Under each corner of a cargo multicopter's frame, a horizontal rail has to be fixed to the leg. That is this part's job.

Measure from the leg's axis, with z = 0 at the frame's mid-height. The leg is an upright 28 mm tube that passes right through. The frame's underside is flat at z = -26.5, and your part bears against it. The rail is a 22 mm tube along x at z = -48; it arrives from -x and ends at x = -18. An M5 bolt with a nut crosses the leg along y at z = -64.

In a hard landing the leg pushes up with 530 N, and the splaying legs pull the rail with about 0.5 kN. The part sits in spray and dust. Quantity: 800 a year.

Two tubes cross close together here, so one milled block of 6061-T6 holds both. A boss 50 mm high surrounds the leg, with a 28.3 mm bore. Its top bears flat on the frame, so that a landing pushes it against the plate rather than hanging everything on the leg's upper fixing.

The boss is 36 mm across with flats at y = ±16.5, where the bolt's head and nut seat squarely.

A nose 28 mm wide reaches to x = -39 and takes the rail in a 22.3 mm bore, 21 mm deep. That leaves 3.85 mm of metal between the rail's end and the leg's bore. The rail is bonded: 500 N over π × 22 × 21 = 1,450 mm² is about 0.35 MPa. Both bores have a lead-in. The nose stops at z = -62, below which only the boss is needed for the bolt.

The part in build123d (millimetres):

```python
"""Leg socket."""

from collections import namedtuple
from math import acos, atan2, cos, degrees, hypot, radians, sin
from build123d import *

ARM_Z = 642
PITCH = {3: 0.5, 4: 0.7, 5: 0.8, 6: 1, 8: 1.25, 10: 1.5}
CLEAR = {3: 3.4, 4: 4.5, 5: 5.5, 6: 6.6, 8: 8.2}
BOND = 0.3
LEAD_IN = 0.5
BEAM_H = 50
SHEET = 1.5
DECK = BEAM_H / 2 + SHEET
HOOP_D = 28
LEG_X = 305
LEG_BORE, LEG_BOSS_R, LEG_FLAT = HOOP_D + BOND, 18, 16.5
SOCKET_H, SOCKET_NOSE, SOCKET_NOSE_W, SOCKET_BOLT_Z = 50, 39, 28, 578
RAIL_D = 22
RAIL_Z = -48
RAIL_END = 287
X, Y, Z = Vector(1, 0, 0), Vector(0, 1, 0), Vector(0, 0, 1)
Drilling = namedtuple("Drilling", "at along d depth tap blind sink ream", defaults=(False, False, 0, False))


def drill(holes):
    for h in holes:
        with Locations(Plane(h.at, z_dir=-Vector(h.along))):
            down = (Align.CENTER, Align.CENTER, Align.MAX)
            Cylinder(h.d / 2, h.depth, align=down, mode=Mode.SUBTRACT)
            if h.blind and h.tap:
                Cylinder((h.d - PITCH[h.d]) / 2, h.depth + 3 * PITCH[h.d], align=down, mode=Mode.SUBTRACT)
            if h.sink:
                Cone(h.d / 2, h.sink / 2, (h.sink - h.d) / 2, align=down, mode=Mode.SUBTRACT)


def seat_bore(at, along, d, depth):
    """A bore with a lead-in for what is pushed into it."""
    return Drilling(at, along, d, depth, sink=d + 2 * LEAD_IN)


def polar(r, angle):
    return r * cos(radians(angle)), r * sin(radians(angle))


def tangent(centre, r, point, side):
    """Where a line from point touches a circle."""
    dx, dy = point[0] - centre[0], point[1] - centre[1]
    x, y = polar(r, degrees(atan2(dy, dx) + side * acos(r / hypot(dx, dy))))
    return centre[0] + x, centre[1] + y


def outline(*points, mode=Mode.ADD):
    """A polygon, whichever way round its points go."""
    area = sum(a[0] * b[1] - a[1] * b[0] for a, b in zip(points, points[1:] + points[:1]))
    return Polygon(*(points if area > 0 else points[::-1]), align=None, mode=mode)


SOCKET_LEG_BORE = seat_bore((0, 0, -DECK - SOCKET_H), Z, LEG_BORE, SOCKET_H)
SOCKET_RAIL_BORE = seat_bore((-SOCKET_NOSE, 0, RAIL_Z), X, RAIL_D + BOND, SOCKET_NOSE - LEG_X + RAIL_END)
SOCKET_HOLES = [Drilling((0, LEG_FLAT, SOCKET_BOLT_Z - ARM_Z), -Y, CLEAR[5], 2 * LEG_FLAT)]

with BuildPart() as socket:
    with BuildSketch(Plane.XY.offset(-DECK)):
        Circle(LEG_BOSS_R)
        Rectangle(2 * LEG_BOSS_R + 1, 2 * LEG_FLAT, mode=Mode.INTERSECT)
    extrude(amount=-SOCKET_H)
    with BuildSketch(Plane.XY.offset(-DECK)):
        x, y = tangent((0, 0), LEG_FLAT, (-SOCKET_NOSE, SOCKET_NOSE_W / 2), -1)
        outline((x, y), (x, -y), (-SOCKET_NOSE, -SOCKET_NOSE_W / 2), (-SOCKET_NOSE, SOCKET_NOSE_W / 2))
    extrude(amount=RAIL_Z + DECK - SOCKET_NOSE_W / 2)
    drill([SOCKET_LEG_BORE, SOCKET_RAIL_BORE, *SOCKET_HOLES])

result = socket.part
```
